- Actuator body of a vacuum valve: air cylinder at one end, bellows chamber at the other.
- Datum: the bonnet's face and the shaft axis.
- Bonnet: M4 × 18 screws at (±20.8, ±19), entered from outside with the housing in place; M3 screws from beneath at (11, 20) and (−11, −20).
- Bellows base, 35.9 mm across and 3.5 mm thick, to be clamped on the bonnet. Moving bellows parts, 30 mm across, reach 44.1 mm up.
- Shaft 10 mm, in a bush 14 × 10 mm, with an O-ring 9.7 × 1.8 mm.
- Piston: 40 mm bore, stopping 59 mm up. A separate top with a 5.5 mm spigot closes the bore 95 mm up, on four M4 screws.
- Air: 5.5 bar, two M5 fittings. The bellows chamber must breathe.
- Room: 60 mm across one way, 90 mm the other.
- 300 a year; up to 60 °C.

All the bores share one axis, so this is a turned part. I use 6061 because only air and grease touch it and it saves weight; it is anodised, with threads and seats masked.

From the bonnet up come a recess 3.46 mm deep, which nips the base by 0.04 mm, and a 31.5 mm bellows chamber 45 mm deep. Then follow the O-ring's gland, the bush and the cylinder.

Outside, the barrel is 69 mm across with flats 49 mm apart. That leaves 4.5 mm of wall: 0.55 × 20/4.5 = 2.4 MPa. Lower down it narrows to a 36.5 mm neck, so the long M4 screws can be brought in from the side above the foot.

The air ports enter the bore through 1.6 mm holes, 62 and 87.5 mm up, near the two ends of the stroke. A 2.5 mm hole vents the bellows chamber. It comes out on the cone, where a small spot face gives the drill a square start.

CAD program (FreeCAD, mm):

```python
"""Housing."""

import FreeCAD as App
import Part
from FreeCAD import Vector
from math import atan2, cos, radians, sin, tan

SIDES = (1, -1)
PITCH = {3: 0.5, 4: 0.7, 5: 0.8, 8: 1.25}
CLEARANCE = {3: 3.4, 4: 4.5}
EDGE = 0.5
BREAK = 0.2
DRILL_POINT = 140
PLATE_L = 111
PLATE_W = 49
PLATE_T = 6.5
PLATE_R = 5
SCREW = 4
ROW_Y = 19
CORNER_Z = 45
INNER_Z = 3.4
FOOT_SCREWS = [(z, s * ROW_Y) for z in (CORNER_Z, INNER_Z) for s in SIDES]
DRIVE_Z = (CORNER_Z + INNER_Z) / 2
KEEPER = 3
KEEPER_Z = 11
KEEPER_Y = 20
KEEPER_SCREWS = [(DRIVE_Z + s * KEEPER_Z, s * KEEPER_Y) for s in SIDES]
CYLINDER_D, NECK_D, CONE, BLEND_R, HOUSING_H = 69, 36.5, (28.5, 55), 10, 95
FOOT_L = PLATE_L - 2 * DRIVE_Z
PORTS, PORT_THREAD, PORT_DEPTH, SPOT_D, SPOT_DEPTH = (62, 87.5), 5, 6.5, 12, 0.6
PORT_D = 1.6  # clear of the piston's O-ring at both ends
VENT_H, VENT_D = 43.5, 2.5
VENT_SPOT_D, VENT_FLOOR_R = 3, 26  # a spot face starts the drill square on the cone
POCKET_D = 31.5
POCKET_H = 45
LIP_D = 10.3
GLAND_D = 13
GLAND_W = 2.5
BUSH_D, BUSH_L, FLOOR_H, PISTON_BORE, LEAD_IN = 14, 10, 59, 40, 1.2
TOP_CIRCLE, TOP_ANGLE, TOP_DEPTH = 54, 35, 8
TOP_SCREWS = [(a * TOP_CIRCLE / 2 * cos(radians(TOP_ANGLE)), b * TOP_CIRCLE / 2 * sin(radians(TOP_ANGLE))) for a in SIDES for b in SIDES]
BASE_D = 36
BASE_T = 3.5
BASE_NIP = 0.04


def drilled(d, depth, angle=DRILL_POINT):
    """A blind hole down from the origin, with the drill's point."""
    down = Vector(0, 0, -1)
    hole = Part.makeCylinder(d / 2, depth, Vector(0, 0, 0), down)
    point = Part.makeCone(d / 2, 0, d / 2 / tan(radians(angle / 2)), Vector(0, 0, -depth), down)
    return hole.fuse(point)


def tapped(d, depth):
    """A blind thread down from the origin, drilled three pitches deeper."""
    thread = Part.makeCylinder(d / 2, depth, Vector(0, 0, -depth))
    return thread.fuse(drilled(d - PITCH[d], depth + 3 * PITCH[d])).removeSplitter()


def rims(part, *heights):
    """The outer edges of the flat faces at those heights."""
    return [e for f in part.Faces
            if isinstance(f.Surface, Part.Plane) and abs(f.Surface.Axis.z) > 0.9999
            and any(abs(f.CenterOfMass.z - h) < 1e-4 for h in heights)
            for e in f.OuterWire.Edges]


def housing_outline():
    """Half the section of neck, cone and barrel."""
    neck_r, barrel_r = NECK_D / 2, CYLINDER_D / 2
    slope = atan2(barrel_r - neck_r, CONE[1] - CONE[0])
    t = BLEND_R * tan(slope / 2)
    across, along = t * sin(slope), t * cos(slope)
    bulge_r, bulge_h = BLEND_R * (1 - cos(slope / 2)), BLEND_R * sin(slope / 2)

    p1 = Vector(0, 0, PLATE_T)
    p2 = Vector(0, neck_r, PLATE_T)
    p3 = Vector(0, neck_r, CONE[0] - t)
    m1 = Vector(0, neck_r + bulge_r, CONE[0] - t + bulge_h)
    p4 = Vector(0, neck_r + across, CONE[0] + along)
    p5 = Vector(0, barrel_r - across, CONE[1] - along)
    m2 = Vector(0, barrel_r - bulge_r, CONE[1] + t - bulge_h)
    p6 = Vector(0, barrel_r, CONE[1] + t)
    p7 = Vector(0, barrel_r, HOUSING_H)
    p8 = Vector(0, 0, HOUSING_H)
    curves = [
        Part.LineSegment(p1, p2),
        Part.LineSegment(p2, p3),
        Part.Arc(p3, m1, p4),
        Part.LineSegment(p4, p5),
        Part.Arc(p5, m2, p6),
        Part.LineSegment(p6, p7),
        Part.LineSegment(p7, p8),
        Part.LineSegment(p8, p1),
    ]
    return Part.Face(Part.Wire([c.toShape() for c in curves]))


housing = housing_outline().revolve(Vector(0, 0, 0), Vector(0, 0, 1), 360)
housing = housing.common(Part.makeBox(2 * CYLINDER_D, PLATE_W, 4 * HOUSING_H, Vector(-CYLINDER_D, -PLATE_W / 2, -2 * HOUSING_H)))

foot = Part.makeBox(FOOT_L, PLATE_W, PLATE_T, Vector(-FOOT_L / 2, -PLATE_W / 2, 0))
foot = foot.makeFillet(PLATE_R, [e for e in foot.Edges if e.BoundBox.ZLength > PLATE_T / 2])
for z, y in FOOT_SCREWS:
    foot = foot.cut(Part.makeCylinder(CLEARANCE[SCREW] / 2, PLATE_T, Vector(z - DRIVE_Z, y, 0)))
for z, y in KEEPER_SCREWS:
    foot = foot.cut(Part.makeCylinder(KEEPER / 2, PLATE_T, Vector(z - DRIVE_Z, y, 0)))

housing = housing.fuse(foot).removeSplitter()
housing = housing.makeChamfer(BREAK, rims(housing, 0, PLATE_T, HOUSING_H))

housing = housing.cut(Part.makeCylinder(BASE_D / 2, BASE_T - BASE_NIP))
housing = housing.cut(Part.makeCylinder(POCKET_D / 2, POCKET_H))
housing = housing.cut(Part.makeCylinder(LIP_D / 2, HOUSING_H))

top, down = Vector(0, 0, HOUSING_H), Vector(0, 0, -1)
housing = housing.cut(Part.makeCylinder(PISTON_BORE / 2, HOUSING_H - FLOOR_H, top, down))
housing = housing.cut(Part.makeCylinder(BUSH_D / 2, HOUSING_H - FLOOR_H + BUSH_L, top, down))
housing = housing.cut(Part.makeCylinder(GLAND_D / 2, HOUSING_H - FLOOR_H + BUSH_L + GLAND_W, top, down))
housing = housing.cut(Part.makeCone(PISTON_BORE / 2, PISTON_BORE / 2 + EDGE, LEAD_IN, Vector(0, 0, HOUSING_H - LEAD_IN)))
for x, y in TOP_SCREWS:
    housing = housing.cut(tapped(SCREW, TOP_DEPTH).translated(Vector(x, y, HOUSING_H)))

outward, inward = Vector(-1, 0, 0), Vector(1, 0, 0)
for h in PORTS:  # M5 air ports
    spot = Vector(SPOT_DEPTH - CYLINDER_D / 2, 0, h)
    place = App.Placement(spot, App.Rotation(Vector(0, 1, 0), -90))
    housing = housing.cut(Part.makeCylinder(SPOT_D / 2, 2 * SPOT_DEPTH, spot, outward))
    housing = housing.cut(tapped(PORT_THREAD, PORT_DEPTH).transformed(place.toMatrix()))
    housing = housing.cut(Part.makeCylinder(PORT_D / 2, CYLINDER_D / 2, spot, inward))

vent = Vector(-VENT_FLOOR_R, 0, VENT_H)  # the room round the bellows breathes
housing = housing.cut(Part.makeCylinder(VENT_SPOT_D / 2, CYLINDER_D, vent, outward))
housing = housing.cut(Part.makeCylinder(VENT_D / 2, VENT_FLOOR_R, vent, inward))

result = housing
Part.show(result)
```
